We need the part that carries the waist motor inside the base of a small robot arm. Take the waist axis as datum, x toward the motor.

- The base offers four flat lugs with M5 threads at (±40, ±38).
- The 400 W motor has a 60 mm square face, a 50 mm pilot and four 4.5 mm holes on a 70 mm circle. Its shaft passes through your part to a belt pulley.
- The belt fits at a centre distance of 47.3 mm and needs ±2 mm of adjustment along x.
- A wire tube, 27 mm across, turns with the arm about the waist axis and passes through the same plane.
- A wire clip needs an M4 thread at (−38, 0).

The motor gives 1.27 N m on a pulley of 19.1 mm pitch radius, and three times that at peak. It has no fan: its heat must go through your part into the base. We build 1,000 a year.

Heat settles the material: bare 6061-T6, 8 mm thick, lying directly on the four lugs. Paint would hold the heat back. The motor's earth has a wire of its own.

The outline is laser-cut and wraps the lugs and the motor's corners. The motor's 50 mm pilot is then bored, because it sets the pulley's position, and the M4 holes are tapped. Eight millimetres gives those threads two diameters.

To tension the belt the whole plate slides. Its four slots are 5.7 mm wide and allow ±2 mm. The hole round the wire tube is 32 mm, so at either end of the slide 0.5 mm stays free. Between that hole and the motor's pilot a web of 47.3 − 25 − 16 = 6.3 mm remains.

Peak belt pull is about 3 × 1.27 / 0.0191 = 200 N. Four M5 screws at 6 kN each, with friction of 0.15, hold 3.6 kN, so the slots need no separate lock.

CAD program (CadQuery, mm):

```python
"""J1 motor plate."""

from math import acos, atan2, cos, hypot, pi, radians, sin, sqrt
import cadquery as cq


def polar(r, angle):
    return r * cos(radians(angle)), r * sin(radians(angle))


BORE = 29
TUBE_PLAY = 1
SIDE, PILOT, CIRCLE, MOTOR_M = 60, 50, 70, 4  # the motor's frame
PITCH, SMALL, LARGE, BELT = 5, 24, 30, 230
M, PLATE = 5, 8
TENSION = 2
MOTOR_SEATS = [(u, v) for u in (-40, 40) for v in (-38, 38)]
PLATE_TIE = (-38, 0)  # the harness's clip on the plate
TIE_M = 4
CLEAR = 5.5


def ring(circle, count, start=0):
    return [polar(circle / 2, start + 360 * k / count) for k in range(count)]


def arcs(circles):
    """An outline runs anticlockwise round circles (u, v, r) like a belt. Gives start, middle and end of each arc."""
    normals = [atan2(b[1] - a[1], b[0] - a[0]) - acos((a[2] - b[2]) / hypot(b[0] - a[0], b[1] - a[1])) for a, b in zip(circles, circles[1:] + circles[:1])]
    found = []
    for k, (u, v, r) in enumerate(circles):
        start = normals[k - 1]
        sweep = (normals[k] - start) % (2 * pi)
        found.append([(u + r * cos(start + sweep * t), v + r * sin(start + sweep * t)) for t in (0, 0.5, 1)])
    return found


def outline(circles):
    bends = arcs(circles)
    sketch = cq.Workplane("XY").moveTo(*bends[-1][2])
    for start, middle, end in bends:
        sketch = sketch.lineTo(*start).threePointArc(middle, end)
    return sketch.close()


def moved(spots, at):
    return [(u + at[0], v + at[1]) for u, v in spots]


def centre_distance():
    """Of the two pulleys, for a belt of stock length."""
    straight = BELT - PITCH * (SMALL + LARGE) / 2
    return (straight + sqrt(straight ** 2 - 2 * (PITCH * (LARGE - SMALL) / pi) ** 2)) / 4


def make_motor_plate():
    """The motor stands on the top face. The plate slides on its slots to tension the belt."""
    half, c = SIDE / 2, centre_distance()
    slot = CLEAR + 0.2
    circles = [(c + half - 4, way * (half - 4), 5) for way in (-1, 1)] + [(*spot, M + 4) for spot in MOTOR_SEATS]
    circles.sort(key=lambda circle: atan2(circle[1], circle[0] - c / 2))
    flat = (
        outline(circles)
        .pushPoints([(0, 0)]).circle((BORE + 2 * TENSION - TUBE_PLAY) / 2)
        .pushPoints(MOTOR_SEATS).slot2D(2 * TENSION + slot, slot)
        .extrude(PLATE)
    )

    # motor pilot, with a lead at its mouth
    flat = flat.faces(">Z").workplane(origin=(0, 0, 0)).pushPoints([(c, 0)]).hole(PILOT)
    flat = flat.faces(">Z").edges(cq.selectors.RadiusNthSelector(-1)).chamfer(0.3)

    # motor screws
    flat = flat.faces(">Z").workplane(origin=(0, 0, 0)).pushPoints(moved(ring(CIRCLE, 4, 45), (c, 0))).hole(MOTOR_M)

    # harness hold
    return flat.faces(">Z").workplane(origin=(0, 0, 0)).pushPoints([PLATE_TIE]).hole(TIE_M)


result = make_motor_plate()
```
